This piece carries a robot's forearm on its elbow joint and leads the wires round the corner between them. Take the centre of the elbow joint's face as datum: there a spigot 104.9 mm across enters 10 mm, held by eight radial M4 screws 5.4 mm from the face, and the forearm's spigot, 64.9 mm across and 8 mm long with six M3 screws 4.3 mm from its face, points back at a right angle from a face 85 mm out along the forearm and 55.5 mm away from the joint. Midway between two screws each seam has a locating dowel, 5 mm on the side away from the forearm and 4 mm on the side toward the joint, rubber bands cover the screws on seats of 114 and 72 mm, the joint's peak is 150 N m, coolant splashes the outside, and 100 are needed a year.

A right-angled bend that shrinks from one circle to a smaller one, and is hollow throughout, suits a casting. I cast it in A356 with a sand core; milling it from solid would waste most of the block and couldn't reach the inside of the curve.

The wall is about 5 mm, so that it fills and cools evenly. The skin runs smoothly from about 116 mm across at the joint to 76 mm at the forearm. Its one tight place is the crook behind the joint's collar, where it turns toward the forearm at a radius of only about 2 mm. Even three times the 14 MPa reckoned below would be 42 MPa there, about half of what A356 yields at without heat treatment, and coolant runs off over the forearm's round sides.

Only the ends are machined: sockets of 105 and 65 mm bore, 10.5 and 8.4 mm deep, with the bands' seats outside and a 3 mm collar behind each. Countersinks and dowel holes follow in a jig, so both ends keep their angle to each other.

The forearm socket is the weakest section, 72 mm outside and 65 mm inside. If it took the whole 150 N m, the stress would be about 14 MPa with the screw holes taken off.

The model, in build123d:

```python
"""Elbow bend."""

import math
from collections import namedtuple
from functools import cache
from types import SimpleNamespace as Sizes
from build123d import *

CLEARANCE = {2.5: 2.9, 3: 3.4, 4: 4.5, 5: 5.5, 6: 6.6, 8: 9.0, 10: 11.0, 12: 13.0}
WRIST_OFFSET = 109.15
LARGE = Sizes(
    name="Large", r=59, start=5, branch_z=66, branch_l=70, rim=38, lid_top=59, lid_tilt=14, lid_r=54, lid_edge=8, lid_wall=2.5, standoff=16, pillars=(20, 10, 20),
    seat_r=57, seat_l=10.5, socket_r=52.5, spigot_l=10, spigot_bore=46.5, flange=3, web=2, seam_z=5.4, seam_n=8, screw=4, seam_l=10,
    gear_r=55, spline_r=42.5, cup_r=31.5, spline_z=4, ring_z=14, gear_z=36, ring_pcr=51, spline_pcr=38.5, gear_n=12, ring_l=30, hub_l=16,
    bearing=(25, 37, 7), race=28.8, front_z=37.8, bulkhead=43, stator_r=42.5, gap_r=26.5, stack_z=48, stack=22, end_turn=4, rotor_bore=32,
    room_r=54.5, shield_z=75, shield_pcr=48.5, shield_screw=5, tube=(19, 16), ring_seat=18, seal=(22, 28, 4), boss=(17, 6), dowel=(5, 10), star_r=25, star_t=3, coil=(24, 14), magnet_r=15, disc_r=20,
    retainer_t=1.5, clutch_r=16, clutch_spring=2.4, circlip=(22.9, 1.2, 3), ties=(15.5, 22),
    board_r=50, board_flat=41, pillar_r=43, torque=(140, 150), branch_plug=(32.5, 12), tube_plug=(30, -8), wrist_plug=(20, 14), motor_plug=(30.5, -24), brake_plug=(-26, 25))
SMALL = Sizes(
    name="Small", r=38, start=4, branch_z=47.65, branch_l=47, rim=24.5, lid_top=50, lid_tilt=6, lid_r=34, lid_edge=6, lid_wall=2, standoff=14, pillars=(15, 15, 15),
    seat_r=36, seat_l=8.4, socket_r=32.5, spigot_l=8, spigot_bore=27.5, flange=2, web=1.5, seam_z=4.3, seam_n=6, screw=3, seam_l=8,
    gear_r=35, spline_r=25, cup_r=17.8, spline_z=3, ring_z=9, gear_z=23, ring_pcr=32, spline_pcr=22, gear_n=8, ring_l=20, hub_l=10,
    bearing=(17, 26, 5), race=19.9, front_z=24.8, bulkhead=28.5, stator_r=25, gap_r=15, stack_z=32.5, stack=14, end_turn=3, rotor_bore=21,
    room_r=33.5, shield_z=50.5, shield_pcr=29.2, shield_screw=4, tube=(12, 10), ring_seat=11.4, seal=(15, 21, 3), boss=(13, 4.5), dowel=(4, 8), star_r=15, star_t=2, coil=(15, 10), magnet_r=10.5, disc_r=14.5,
    retainer_t=1, clutch_r=11, clutch_spring=1.6, circlip=(15.2, 1, 2.2), ties=(15.5, 15.5),
    board_r=31, board_flat=25, pillar_r=25.5, torque=(14, 28), branch_plug=(16, 11), tube_plug=(-17.5, 2), motor_plug=(20.25, -9), brake_plug=(-17, 12))
BEND_REACH, BEND_WALL, BEND_COLLAR, BEND_FULL = 85, 5, 3, 0.6
BEND_DROP = LARGE.branch_l - WRIST_OFFSET + SMALL.branch_z + SMALL.branch_l
Drilling = namedtuple("Drilling", "at along d depth tap tap_depth sink ream counterbore pitch", defaults=(0, 0, 0, 0, None, 0))


def polar(r, angle, *rest):
    return (r * math.cos(math.radians(angle)), r * math.sin(math.radians(angle)), *rest)


def spaced(n, first=0.5):
    return [360 * (k + first) / n for k in range(n)]


def sunk(at, along, m, thickness):
    """For an ISO 10642 head, which lies 0.2 below the face."""
    return Drilling(at, along, CLEARANCE[m], thickness + 1, sink=2.24 * m + 0.4)


def reamed(at, along, d, depth):
    return Drilling(at, along, round(d) - 0.2, depth, ream=d)


def mouth(hole, lift=0.0):
    """The place of a screw's head over a hole."""
    return Plane(Vector(hole.at) - Vector(hole.along) * lift, z_dir=-Vector(hole.along)).location


def drill(holes):
    """Cuts a list of holes, with their threads, countersinks, counterbores and drill points."""
    cutters = []
    for h in holes:
        r = (h.ream or h.d) / 2
        top = h.tap / 2 or r
        side = [(top, 0)]
        if h.sink:
            side = [(h.sink / 2 + 1, 1), (top, top - h.sink / 2)]
        if h.counterbore:
            side = [(h.counterbore[0] / 2, 0), (h.counterbore[0] / 2, -h.counterbore[1]), (top, -h.counterbore[1])]
        if h.tap:
            side += [(top, -h.tap_depth), (r, -h.tap_depth)]
        section = [(0, side[0][1]), *side, (r, -h.depth), (0, -h.depth - 0.6 * r)]
        cutters.append(mouth(h) * Solid.revolve(Face(Wire.make_polygon([(x, 0, z) for x, z in section])), 360, Axis.Z))
    add(cutters, mode=Mode.SUBTRACT)


def chamfered(points):
    """An outline whose corners (u, v, c) are broken by c."""
    out = []
    for k, p in enumerate(points):
        if len(p) == 2:
            out.append(p)
            continue
        for q in (points[k - 1], points[(k + 1) % len(points)]):
            share = p[2] / math.dist(p[:2], q[:2])
            out.append((p[0] + (q[0] - p[0]) * share, p[1] + (q[1] - p[1]) * share))
    return out


def outline(points):
    """A sketch whose corners (u, v, r) are rounded by r."""
    with BuildSketch() as s:
        Polygon(*[p[:2] for p in points], align=None)
        for u, v, r in (p for p in points if len(p) == 3):
            fillet(s.vertices().sort_by_distance((u, v, 0))[0], r)
    return s.sketch


def turn(profile, at=Location(), mode=Mode.ADD):
    """Revolves a profile of (radius, z) about the z axis of a place."""
    revolve(at * (Plane.XZ * outline(chamfered(profile))), Axis(at), mode=mode)


def moved(holes, at):
    return [h._replace(at=tuple((at * Pos(h.at)).position), along=tuple((at * Pos(h.along)).position - at.position)) for h in holes]


def seam_screws(j):
    """The ring of seam screws, which the band covers. Their cones take the seam's torque: 360 N a screw in a large joint at its peak."""
    return [sunk(polar(j.seat_r, a, -j.seam_z), polar(-1, a, 0), j.screw, j.seat_r - j.socket_r) for a in spaced(j.seam_n)]


def seam_dowel(j):
    """Between two screws a dowel, tight in the socket, clocks the seam"""
    return reamed((-j.seat_r, 0, -j.seam_z), (1, 0, 0), j.dowel[0] - 0.02, j.seat_r - j.socket_r + 2)


def socket_holes(j):
    return seam_screws(j) + [seam_dowel(j)]


def socket_profile(j):
    """From the band's shoulder, over the end face, to the bottom of the bore."""
    return [(j.seat_r, -j.seat_l), (j.seat_r, 0), (j.socket_r, 0, 0.4), (j.socket_r, -j.seat_l)]


BEND_END = Pos(BEND_REACH, 0, -BEND_DROP) * Rot(0, 90, 0)


@cache
def bend_body(wall=0.0):
    """A boundary surface that turns the elbow's circle through a right angle into the forearm's."""
    z0, x1, big, small = -LARGE.seat_l - 2, BEND_REACH - SMALL.seat_l - 2, LARGE.r - 0.8 - wall, SMALL.r + 0.2 - wall

    def guide(u, v):
        start, end = Vector(big * u, big * v, z0), Vector(x1, small * v, small * u - BEND_DROP)
        return [start, start + Vector(0, 0, BEND_FULL * (end.Z - z0)), end - Vector(BEND_FULL * (x1 - start.X), -4 * v, 0), end]

    weights = [[w] * 4 for w in (1, math.sqrt(0.5), 1)]
    skin = [Face.make_bezier_surface([guide(*polar(1, a)), guide(*polar(math.sqrt(2), a + 45)), guide(*polar(1, a + 90))], weights) for a in spaced(4)]
    edges = [e for face in skin for e in face.edges()]
    ends = [Face(Wire([e for e in edges if abs(tuple(e.center())[k] - at) < 1e-4])) for k, at in ((2, z0), (0, x1))]
    return Solid(Shell(skin + ends))


with BuildPart() as p:
    add(bend_body())
    add(bend_body(BEND_WALL), mode=Mode.SUBTRACT)
    for j, at, r in ((LARGE, Location(), LARGE.r - 0.5), (SMALL, BEND_END, SMALL.r + 0.5)):
        back = -j.seat_l - BEND_COLLAR
        turn([(j.socket_r - 2, back), (r, back), (r, -j.seat_l), *socket_profile(j), (j.socket_r - 2, -j.seat_l)], at)
    drill(socket_holes(LARGE) + moved(socket_holes(SMALL), BEND_END))

result = p.part
```
